Close the top filling opening of a grease tank. The owner opens it in the field, with a dirty glove or with a spanner.

The opening is a polycarbonate neck with a male M36 x 2 thread. Measured from the tank's flat roof, the neck is 16 mm high, and its lowest 3 mm are plain, at the full 36 mm diameter. A 36 x 2 O-ring lies round its foot and has to seal against the roof. The roof is flat to 28 mm from the neck's centre, and 98 mm are free above it.

The tank has its own vent, so no pressure builds up. Mud, rain and pressure washers must stay out, at -20 to 60 °C. The machine's owner sees this part every day, so it should keep a clean surface. Plan for 2,000 a year.

Grip and a tight foot are what this cap needs. I turn it from 6061-T6 aluminium bar, which takes no mould, and chrome it so that it stays clean.

The lower rim is 46 mm across and is meant to stop on the roof. Inside it, a recess of 41 mm, 1.5 mm deep, holds the 2 mm O-ring. With the rim down, the ring is squeezed by 25%, and no more if someone tightens hard, because metal already rests on the roof.

The thread runs 20 mm deep, beyond the neck's 16 mm. The cap therefore never stops on the inner end of the thread.

Nor does it stop on the thread's start. The neck's plain foot is 36 mm across and 3 mm high, and the recess clears only 1.5 mm of that height. A thread that starts right behind the recess lands on the foot with its crests, at 34 mm, while the rim is still 1.5 mm above the roof, and the ring lies loose with 1 mm of air over it. So I bore the thread out to 36.5 mm over the first 4 mm from the rim. That lets the rim down and leaves 12 mm of thread engaged.

Six flats, 41 mm apart, are milled on the upper 19 mm. They take a spanner and give a greasy glove something to turn. Their corners end at the 46 mm diameter, and the top edge is rounded to 4 mm for the hand. The cap is 33 mm high.

CAD program (CadQuery, mm):

```python
"""Fill cap."""

from math import cos, radians, sin, sqrt

import cadquery as cq

CAP_THREAD = (36, 2)
NECK_H = 16
CAP_D, CAP_H, CAP_BORE, CAP_AF, CAP_HEX = 46, 33, 27, 41, 14

CAP_ROUND = 4
CAP_SEAL = (41, 1.5)  # for a 36 x 2 O-ring
CAP_RELIEF = (36.5, 4)  # clears the neck's plain foot, 36 across and 3 high

cap = cq.Workplane("XY").circle(CAP_D / 2).extrude(CAP_H).faces(">Z").edges().fillet(CAP_ROUND)

corners = [(CAP_AF / sqrt(3) * cos(radians(a)), CAP_AF / sqrt(3) * sin(radians(a))) for a in range(0, 360, 60)]
around_hexagon = (
    cq.Workplane("XY", origin=(0, 0, CAP_HEX))
    .circle(CAP_D)
    .polyline(corners)
    .close()
    .extrude(CAP_H - CAP_HEX)
)
cap = cap.cut(around_hexagon)

socket = (
    cq.Workplane("XY")
    .circle((CAP_THREAD[0] - CAP_THREAD[1]) / 2)
    .extrude(CAP_BORE)
    .union(cq.Workplane("XY").circle(CAP_THREAD[0] / 2).extrude(NECK_H + 4))
    .union(cq.Workplane("XY").circle(CAP_RELIEF[0] / 2).extrude(CAP_RELIEF[1]))
    .union(cq.Workplane("XY").circle(CAP_SEAL[0] / 2).extrude(CAP_SEAL[1]))
)
cap = cap.cut(socket)

result = cap
```
